Site staff open a charger's breaker door with an 8 mm triangular cabinet key. This piece takes the key outside, turns 90° and carries the latch cam inside.

Depths run inward from the door's front face:
- O-ring 8 × 2.5 in a seat 12.3 across, from 1.5 to 4.7 deep. Its mouth flares outward at 20°. The ring goes in together with the spindle.
- Bore behind it: 8.2 across at its inner end, 14.9 deep, opening outward by 0.5° a side.
- Cam: 2 thick, outer face at 15.1, with a 5.7 square hole, corners R1. An M4 × 12 button screw holds it from inside.
- Torque: up to 1.5 N m from the key.
- Rain outside, −35 to +55 °C; no water may pass along the screw hole.
- 20,000 a year.

A triangle, round shank and square in one small piece would need several cuts from bar. At 20,000 a year zinc die casting gives them directly; chrome protects the surface.

The shank is 8 across at its inner end and tapers with the door's bore, leaving 0.1 a side. A shoulder, 11.9 across at its leading edge, pushes the O-ring through the flare and then closes its seat. A 16 mm collar stops on the door.

The square is 5.6 and only 1.8 long. The cam is 2 thick, so the screw clamps the cam and not the square's end. Counting only the ring inside the square round the M4 thread, 1.5 N m gives about 60 MPa.

The screw hole is drilled 15 deep and stays blind, 3.9 short of the hollow that thins the key's triangle.

CAD program (build123d, mm):

```python
"""Latch spindle. z points outward, toward the key; the door's front face is z = 9.9."""

from math import radians, tan
from build123d import *

DRAFT = 1
ROOT_R = 0.7
DOOR_COLLAR_Z = 5.5
DOOR_T = 2.5
DOOR_FOAM_GAP = 1.9
DOOR_BACK = DOOR_COLLAR_Z + DOOR_FOAM_GAP
DOOR_FRONT = DOOR_BACK + DOOR_T
LATCH_D = 8
LATCH_SQUARE = 5.6
LATCH_TAP_DEPTH = 13.2
LATCH_HOLE_DEPTH = 15
LATCH_SEAT = (12.3, 3.2)
LATCH_COLLAR = 16
LEAD_IN_L = 1.5
LATCH_SEAT_Z = DOOR_FRONT - LEAD_IN_L
CAM_T = 2
CAM_Z = -5.2
CUT = Mode.SUBTRACT
UPRIGHT = (Align.CENTER, Align.CENTER, Align.MIN)


def rounded(size, radius=0, plane=Plane.XY, at=(0, 0)):
    with BuildSketch(plane) as sketch:
        with Locations(at):
            RectangleRounded(*size, radius) if radius else Rectangle(*size)
    return sketch.sketch


def post(d, z0, z1, at=((0, 0),), draft=0, mode=Mode.ADD):
    """Round bosses or holes, d across at z0, narrowing toward z1."""
    radii = [d / 2, d / 2 - abs(z1 - z0) * tan(radians(draft))]
    with Locations(*[(x, y, min(z0, z1)) for x, y in at]):
        if draft:
            Cone(*(radii if z1 > z0 else radii[::-1]), abs(z1 - z0), align=UPRIGHT, mode=mode)
        else:
            Cylinder(d / 2, abs(z1 - z0), align=UPRIGHT, mode=mode)


def hole(d, z0, z1, at=((0, 0),), draft=0):
    post(d, z0, z1, at, draft, CUT)


def pad(size, z0, z1, at=(0, 0), radius=0, draft=0, mode=Mode.ADD):
    """A rectangular pad, rib or pocket of that size at z0, narrowing toward z1."""
    plane = Plane((*at, z0), x_dir=(1, 0, 0), z_dir=(0, 0, z1 - z0))
    extrude(rounded(size, radius, plane), abs(z1 - z0), taper=draft, mode=mode)


def level(part, z):
    """The flat faces at that height, the largest last."""
    return part.faces().filter_by(Plane.XY).filter_by_position(Axis.Z, z - 0.01, z + 0.01).sort_by(SortBy.AREA)


def blend(edges, radius):
    fillet(sorted(edges, key=lambda edge: [round(v, 3) for v in edge @ 0.5]), radius)


def blend_roots(part, z, radius=ROOT_R):
    """Rounds the foot of all that stands on that level."""
    floors = level(part, z)
    blend(floors.edges() - floors[-1].outer_wire().edges(), radius)


end = CAM_Z - CAM_T + 0.2
with BuildPart() as part:
    post(LATCH_D, CAM_Z, LATCH_SEAT_Z, draft=-0.5)
    post(LATCH_SEAT[0] - 0.4, LATCH_SEAT_Z, DOOR_FRONT, draft=-3)  # pushes the O-ring through the door's lead-in, and shuts its seat
    blend_roots(part, LATCH_SEAT_Z, 0.4)
    post(LATCH_COLLAR, DOOR_FRONT, DOOR_FRONT + 1.5, draft=3)
    blend_roots(part, DOOR_FRONT, 0.4)
    with BuildSketch(Plane.XY.offset(DOOR_FRONT + 1.5)) as key:  # for the 8 mm triangular cabinet key
        RegularPolygon(6, 3, rotation=90)
        fillet(key.vertices(), 1)
    extrude(amount=3.5, taper=2)
    hole(2.6, DOOR_FRONT + 5, DOOR_FRONT + 2, draft=5)  # cores the key's middle
    fillet(part.edges().filter_by_position(Axis.Z, DOOR_FRONT + 1.4, DOOR_FRONT + 2.1), 0.4)
    pad((LATCH_SQUARE, LATCH_SQUARE), CAM_Z, end, radius=1, draft=DRAFT)
    hole(4, end, end + LATCH_TAP_DEPTH)  # tapped M4
    hole(3.3, end, end + LATCH_HOLE_DEPTH)

result = part.part
```
